Each load wheel of a rail trolley overhangs on a turning shaft. Please design that shaft, for 160 a year and outdoor use at up to 3,200 rpm.

Zero is the wheel-side face of the inner bearing. Both bearings are 6004 (20 × 42 × 12 mm, inner ring 27 mm outside). They lie at 0 to 12 mm and 70.3 to 82.3 mm. The frame stops the inner bearing's outer ring from moving away from the wheel, and the outer bearing's from moving towards it. The shaft must use this to stay put endways.

The wheel's hub lies from −32 to −4 mm, bored 20 H7 with a 6 mm keyway to DIN 6885. Staff must be able to change the wheel without touching the bearings. The rail pushes on the wheel at −15.5 mm, square to the shaft, with up to 3.4 kN. The outer bearing goes on last, in the frame.

The push bends the shaft with 3.4 kN × 21.5 mm = 73 N m at the inner bearing. At the circlip groove beside it, 19 mm across, 67 N m gives 99 MPa, reversed at every turn. The groove's sharp corners raise that up to threefold, to about 300 MPa. That calls for 420 stainless tempered to some 1,000 MPa tensile strength, which as machined bears about 320 MPa, reversed without end.

A collar of 27 mm, 4 wide, separates wheel and inner bearing. It pushes on that bearing one way, and a circlip outside the outer bearing pulls on the other, so the frame locates the shaft in both directions. A second circlip keeps the inner bearing on.

Only the inner journal is tight, at 20.01. The rest is 19.98, so wheel and outer bearing slide on. The load would make that bearing's loose inner ring creep round the shaft, so it is set with removable retaining compound. The wheel's seat ends 0.5 mm inside the hub, so that a washer and M8 end screw can draw the hub against the collar. A keyway 14 long takes the key. Undercuts beside the collar let both faces seat.

It is turned from both ends, and the seats are ground in line.

CAD program (FreeCAD, mm):

```python
"""Load shaft. Live axle; z runs along it, away from the wheel, and the brief's zero lies at z = 15.5. Two beams of the frame hold the bearings.
The inner bearing is pressed against the collar; wheel and outer bearing slide on."""

import math
import FreeCAD as App
import Part
from FreeCAD import Vector

TAP_DRILL = {5: 4.2, 8: 6.8}
LEAD_IN = 0.5
LOAD_BEARING = (20, 42, 12, 27)  # ISO 15, 6004
RING_FIT, SLIDE_PLAY = 0.01, 0.02
JOURNAL_D = LOAD_BEARING[0] + RING_FIT
SHAFT_D = LOAD_BEARING[0] - SLIDE_PLAY
LOAD_B = -2.5  # middle of the tread
HUB_L = 28
BEAM_T = 13
INNER_B = 15.5  # the inner beam's face toward the wheel
BEAM_GAP = 56
OUTER_B = INNER_B + 2 * BEAM_T + BEAM_GAP  # the outer beam's outside
SHAFT_FLOAT = 0.3  # between the lips of a pair of beams: takes up the tolerances of beams and spacers
SHAFT_END = OUTER_B + SHAFT_FLOAT + 3.5
COLLAR_D, COLLAR_B = 27, LOAD_B + HUB_L / 2
UNDERCUT_D, UNDERCUT_R = 19.2, 1  # on both sides of the collar
HUB_END = LOAD_B - HUB_L / 2
SHAFT_TIP = HUB_END + 0.5
HUB_SCREW = 8
HUB_TAP_DEPTH = 17
HUB_DRILL_DEPTH = 22
CLIP_GROOVE_D = 19
CLIP_GROOVE_W = 1.3
CLIP_B = (INNER_B + LOAD_BEARING[2], OUTER_B + SHAFT_FLOAT)
KEY_W = 6
KEY_L = 14
KEY_IN_SHAFT = 3.5


def section(points):
    """Half the section of a turned piece, from (radius, height) corners."""
    corners = [Vector(r, 0, z) for r, z in points]
    return Part.Face(Part.makePolygon(corners + corners[:1]))


def circles(part, d, *heights):
    """The circular edges of that diameter at those heights."""
    return [e for e in part.Edges if isinstance(e.Curve, Part.Circle) and abs(2 * e.Curve.Radius - d) < 1e-3 and any(abs(e.Curve.Center.z - z) < 1e-3 for z in heights)]


def blind_hole(d, depth, drill, drill_depth):
    """Down from z = 0: the tapped or reamed length, the drill's hole below it and the drill's point."""
    point = drill_depth + drill / 2 / math.tan(math.radians(59))
    half = section([(0, 0), (d / 2, 0), (d / 2, -depth), (drill / 2, -depth), (drill / 2, -drill_depth), (0, -point)])
    return half.revolve(Vector(0, 0, 0), Vector(0, 0, 1), 360)


def stepped(start, steps):
    """Half the section of a plain shaft, from (diameter, end) steps."""
    starts = [start, *[end for _, end in steps]]
    return section([(0, start), *[(d / 2, z) for (d, end), begin in zip(steps, starts) for z in (begin, end)], (0, starts[-1])])


half = stepped(SHAFT_TIP, ((SHAFT_D, COLLAR_B), (COLLAR_D, INNER_B), (JOURNAL_D, CLIP_B[0]), (SHAFT_D, SHAFT_END)))
shaft = half.revolve(Vector(0, 0, 0), Vector(0, 0, 1), 360)
shaft = shaft.makeChamfer(LEAD_IN, circles(shaft, SHAFT_D, SHAFT_TIP, SHAFT_END))

for z in (COLLAR_B - UNDERCUT_R, INNER_B + UNDERCUT_R):
    shaft = shaft.cut(Part.makeTorus(UNDERCUT_D / 2 + UNDERCUT_R, UNDERCUT_R, Vector(0, 0, z)))

for b in CLIP_B:
    ring = Part.makeCylinder(JOURNAL_D, CLIP_GROOVE_W, Vector(0, 0, b))
    ring = ring.cut(Part.makeCylinder(CLIP_GROOVE_D / 2, CLIP_GROOVE_W, Vector(0, 0, b)))
    shaft = shaft.cut(ring)

x, r = LOAD_BEARING[0] / 2 - KEY_IN_SHAFT, KEY_W / 2
low, high = LOAD_B - KEY_L / 2 + r, LOAD_B + KEY_L / 2 - r
keyway = Part.Wire([
    Part.LineSegment(Vector(x, -r, low), Vector(x, -r, high)).toShape(),
    Part.Arc(Vector(x, -r, high), Vector(x, 0, high + r), Vector(x, r, high)).toShape(),
    Part.LineSegment(Vector(x, r, high), Vector(x, r, low)).toShape(),
    Part.Arc(Vector(x, r, low), Vector(x, 0, low - r), Vector(x, -r, low)).toShape(),
])
shaft = shaft.cut(Part.Face(keyway).extrude(Vector(KEY_IN_SHAFT, 0, 0)))

hole = blind_hole(HUB_SCREW, HUB_TAP_DEPTH, TAP_DRILL[HUB_SCREW], HUB_DRILL_DEPTH)
hole.Placement = App.Placement(Vector(0, 0, SHAFT_TIP), App.Rotation(Vector(1, 0, 0), 180))
shaft = shaft.cut(hole)

result = shaft
Part.show(result)
```
